- Job: carry a 60 g controller board above the battery of a small classroom robot.
- Support: two posts at the robot's tail, 56 mm apart, each with a hexagonal end 4.7 mm across flats and an M3 thread. The screw heads are 5.6 mm in diameter.
- The board sits forward of the posts, its middle about 34 mm ahead of them. Nothing supports it farther forward.
- Boards vary: M2.5 or M3 screws, hole patterns up to about 60 x 45 mm.
- Room: up to 120 mm wide; no more than 8 mm may lie behind the posts' centres.
- Pupils fit it with a screwdriver, indoors.
- 3,000 a year.

Since the board patterns vary, slots serve better than holes. Seven slots, 48 mm long and 10 mm apart, take screws at any spacing up to 45 mm lengthwise and in 10 mm steps across. They are 3.2 mm wide, like the cross slots. 3.0 mm would be too tight for M3: the thread may measure 2.98 mm, and a laser-cut slot may come out 0.1 mm narrow, so some screws would jam. At 3.2 mm, a narrow slot still leaves 0.12 mm.

The plate is 70 x 78 mm of 1 mm 5052-H32 aluminium, cut flat by laser. A 3.2 mm cross slot near each end takes the post screws, so either end can go to the tail.

The load enters the posts through two 5.6 mm screw heads. The board's 0.6 N acts 32 mm ahead of the slot's edge: 19 N mm on a section modulus of 1.9 mm³, or 10 MPa. A 5 N push on the front edge would give about 190 MPa, near yield. The deck must not be used as a handle.

The part in FreeCAD (millimetres):

```python
"""Deck. The origin is the middle of its underside, 34 mm ahead of the posts' centres; y runs along the robot."""

import FreeCAD as App
import Part
from FreeCAD import Vector

M3_CLEAR = 3.2
SLOT_W = M3_CLEAR  # the board's screws may be M3 too
DECK_T, DECK_W, DECK_L, DECK_R = 1, 70, 78, 5
DECK_SLOTS, DECK_SLOT_PITCH, DECK_SLOT_L = 7, 10, 48
DECK_CROSS_Y, DECK_CROSS_L = 34, 61

deck = Part.makeBox(DECK_W, DECK_L, DECK_T, Vector(-DECK_W / 2, -DECK_L / 2, 0))
deck = deck.makeFillet(DECK_R, [e for e in deck.Edges if e.BoundBox.ZLength > DECK_T / 2])

slots = []
for i in range(DECK_SLOTS):
    x = (i - (DECK_SLOTS - 1) / 2) * DECK_SLOT_PITCH
    slots.append(Part.makeBox(SLOT_W, DECK_SLOT_L, DECK_T + 2, Vector(x - SLOT_W / 2, -DECK_SLOT_L / 2, -1)))
for y in (-DECK_CROSS_Y, DECK_CROSS_Y):
    slots.append(Part.makeBox(DECK_CROSS_L, M3_CLEAR, DECK_T + 2, Vector(-DECK_CROSS_L / 2, y - M3_CLEAR / 2, -1)))

result = deck.cut(slots)
Part.show(result)
```
